The face of a toy robot covers an ultrasonic sensor whose two transducers serve as the eyes.

Datum: the seam with the back shell at z = 0, face toward +z, centred on the head.
- Back shell: 50 x 30 mm outside, corner radius 4.5 mm, with a rim 0.95 mm thick. Its long sides have windows at x = ±18, 4.4 mm wide, that start 2.05 mm behind the seam.
- Sensor board: 44 x 23 mm. It lies loose on posts in the back shell, with its front at z = 3, and must not lift.
- Eyes: 16 mm across at (±13, 0), ending at z = 15. They must look out freely, and their soldered positions vary a little.
- A child may lift the 0.5 kg robot by its face: 5 N.
- The face goes on without tools or loose fasteners.
- 20,000 a year.

Moulded ABS gives a clean face and hooks that spring. The shell matches the back's outline, with 1.6 mm side walls, and is 11 mm deep.

A rounded nose of 45 x 19.6 mm rises to z = 14.8, so the eyes end almost flush instead of standing out as bare cans. The eye holes are 16.6 mm wide inside and narrow slightly with the draft. That leaves about a quarter of a millimetre each way for soldering errors. Chamfers on the inside guide both eyes in at once.

Two ribs, above and below the middle, reach back to z = 3 and hold the board on its posts. Closing the head therefore traps the board, with no screws: at nominal sizes the ribs just touch it, and the hooks' play lets it rise by only 0.05 mm.

Four hooks, 4 mm wide and 0.95 mm thick, reach 3.6 mm behind the seam into the back's windows. Each bites 0.35 mm, and the thin rim gives way with it, so neither bends far. A 5 N pull is about 1.3 N a hook. Two slides in the mould form the barbs.

CAD program (CadQuery, mm):

```python
"""Head front."""

import math
import cadquery as cq

DRAFT = 0.6
LEAD_IN = 0.3
WALL = 1.6
RIM_WALL = 0.95
HOOK_W, HOOK_T, HOOK_CATCH, HOOK_L, HOOK_BARB = 4, 0.95, 2.1, 3.6, 0.35
HEAD = (50, 30)
HEAD_R = 4.5
HEAD_FRONT = 11
NOSE, NOSE_TOP = (45, 19.6), 14.8
EYE_X = 13
EYE_D = 16
HEAD_HOOK_X = 18
SENSOR_Z = 3
EYE_PLAY = 0.6
SIDES = (1, -1)
SLOPE = math.tan(math.radians(DRAFT))


def turned(*outline):
    """A solid of revolution about z, from its (r, z) outline."""
    return cq.Workplane("XZ").polyline(outline).close().revolve(360, (0, 0, 0), (0, 1, 0))


def drafted(x0, x1, y0, y1, z0, z1, radius=0, draft=DRAFT):
    """A block that has these sides at z0 and narrows by the draft toward z1."""
    plane = cq.Plane(origin=((x0 + x1) / 2, (y0 + y1) / 2, z0), xDir=(1, 0, 0), normal=(0, 0, z1 - z0))
    profile = cq.Sketch().rect(abs(x1 - x0), abs(y1 - y0))
    if radius:
        profile = profile.vertices().fillet(radius).reset()
    return cq.Workplane(plane).placeSketch(profile).extrude(abs(z1 - z0), taper=draft)


def post(diameter, z0, z1, draft=DRAFT):
    """A round boss that narrows by the draft from z0 toward z1."""
    return turned((0, z0), (diameter / 2, z0), (diameter / 2 - abs(z1 - z0) * math.tan(math.radians(draft)), z1), (0, z1))


def lead_in(diameter, z, way, size=LEAD_IN):
    """The chamfer at the mouth z of a hole that runs this way along z."""
    return turned((0, z), (diameter / 2 + size, z), (diameter / 2 - size, z + 2 * way * size), (0, z + 2 * way * size))


def shell_body(size, radius, z):
    """A shell's outside, from the seam to z."""
    return drafted(-size[0] / 2, size[0] / 2, -size[1] / 2, size[1] / 2, 0, z, radius)


def shell_room(size, radius, wall, z):
    return shell_body((size[0] - 2 * wall, size[1] - 2 * wall), radius - wall, z)


def hook(height, bite=HOOK_BARB, ramp=0):
    """A thin hook under this shell's rim, on a pad so high; it shares the springing with this shell's wall and the back's. With a ramp it lets go again. The outside of the wall is x = 0."""
    arm, barb, grow = -RIM_WALL - 0.05, bite - RIM_WALL, height * SLOPE
    relief = (
        cq.Workplane("XZ")
        .polyline([(arm, 0), (arm, -HOOK_CATCH), (barb, -HOOK_CATCH - ramp), (barb, -HOOK_CATCH - ramp - 0.3), (arm - 0.1, -HOOK_L), (1, -HOOK_L), (1, 0)])
        .close()
        .extrude(HOOK_W, both=True)
    )
    return drafted(arm - HOOK_T - grow, barb + grow + 0.05, -HOOK_W / 2 - grow, HOOK_W / 2 + grow, height, -HOOK_L).cut(relief)


HEAD_HOOKS = [cq.Location((x, side * HEAD[1] / 2, 0), (0, 0, 90 * side)) for x in (-HEAD_HOOK_X, HEAD_HOOK_X) for side in SIDES]
EYES = [(-EYE_X, 0), (EYE_X, 0)]

roof = HEAD_FRONT - WALL
nose = cq.Workplane("XY", origin=(0, 0, HEAD_FRONT)).slot2D(*NOSE).extrude(NOSE_TOP - HEAD_FRONT, taper=2)
nose_room = (
    cq.Workplane("XY", origin=(0, 0, roof))
    .slot2D(2 * EYE_X + EYE_D + 1.8, EYE_D + 1.8)
    .extrude(NOSE_TOP - HEAD_FRONT - 0.4, taper=2)
)
shell = (
    shell_body(HEAD, HEAD_R, HEAD_FRONT)
    .faces(">Z").edges().fillet(1.2)
    .union(nose)
    .faces(">Z").edges().fillet(0.9)
    .cut(shell_room(HEAD, HEAD_R, WALL, roof))
    .cut(nose_room)
)

eye = post(EYE_D + EYE_PLAY, roof, NOSE_TOP)
eye_lead_in = lead_in(EYE_D + EYE_PLAY, NOSE_TOP - WALL - 0.4, 1, 0.4)
for x, y in EYES:
    shell = shell.cut(eye.translate((x, y, 0))).cut(eye_lead_in.translate((x, y, 0)))

head_hook = hook(roof + 0.3).val()
for place in HEAD_HOOKS:
    shell = shell.union(cq.Workplane(obj=head_hook.moved(place)))

# ribs that hold the board down
rib = drafted(-0.6, 0.6, EYE_D / 2 + 1.5, HEAD[1] / 2 - 1, roof + 0.3, SENSOR_Z)
shell = shell.union(rib).union(rib.rotate((0, 0, 0), (0, 0, 1), 180))

result = shell
```
